The front caster of a small cleaning robot has a roller between two cheeks. This is the roller's axle.

- Roller: nylon, 15 mm wide, bore 3.2 mm; it turns freely on the axle.
- Fork: acetal, with cheeks from 7.9 to about 10 mm either side of the middle. Both have 2.92 mm holes in line.
- Worst load: 40 N across the roller, when the robot is set down on its nose.
- Wet floors, hair and grit. It must not rust, turn in the fork or work its way out.
- It goes in from one side in a single push.
- 100,000 a year.

Taken as a point load in mid-span, 40 N over the 15.8 mm between the cheeks gives 40 × 15.8 / 4 = 158 N mm. On a 3 mm pin that is 60 MPa, far below what stainless steel 304 yields at, and 304 also stands the wet floor.

The pin is headed from wire, which suits a plain headed pin in this number. The head is 4.8 mm across and 0.9 mm thick and stops the push at the first cheek. Next to it a knurl bites into that cheek, so the pin neither turns nor creeps out. A smooth shank would have only its 0.08 mm of tightness to hold it, and acetal eases under a steady press. The knurl is straight, 2 mm long from the head, so that it ends within the 2.1 mm cheek, and rolled up to 3.15 mm across: its ridges bite 0.115 mm deep all round the 2.92 mm hole. The smooth shank beyond it is 0.08 mm tight in the far hole.

At 20.5 mm under the head it passes right through the second cheek. A tapered tip, 0.5 mm long, finds the far hole.

The part in CadQuery (millimetres):

```python
"""Caster pin."""

import math

import cadquery as cq

CASTER_PIN = 3


def pin_profile(d, length):
    """A pin under a flat head, before it is knurled."""
    return [(0, -length), (d / 2 - 0.3, -length), (d / 2, 0.5 - length), (d / 2, 0), (0.8 * d, 0), (0.8 * d, 0.3 * d), (0, 0.3 * d)]


CASTER_PIN_L = 20.5
KNURL_D, KNURL_L, KNURL_RIDGES = 3.15, 2, 30  # straight, next to the head; it bites into the first cheek

pin = cq.Workplane("XZ").polyline(pin_profile(CASTER_PIN, CASTER_PIN_L)).close().revolve(360, (0, 0, 0), (0, 1, 0))
knurl = cq.Workplane("XY", origin=(0, 0, -KNURL_L)).circle(KNURL_D / 2).extrude(KNURL_L + 0.1)
grooves = (  # grooves of 90 degrees between the ridges, 0.15 deep
    cq.Workplane("XY", origin=(0, 0, -KNURL_L))
    .polarArray(KNURL_D / 2, 0, 360, KNURL_RIDGES)
    .polygon(4, 0.21 * math.sqrt(2))
    .extrude(KNURL_L)
)

result = pin.union(knurl).cut(grooves)
```
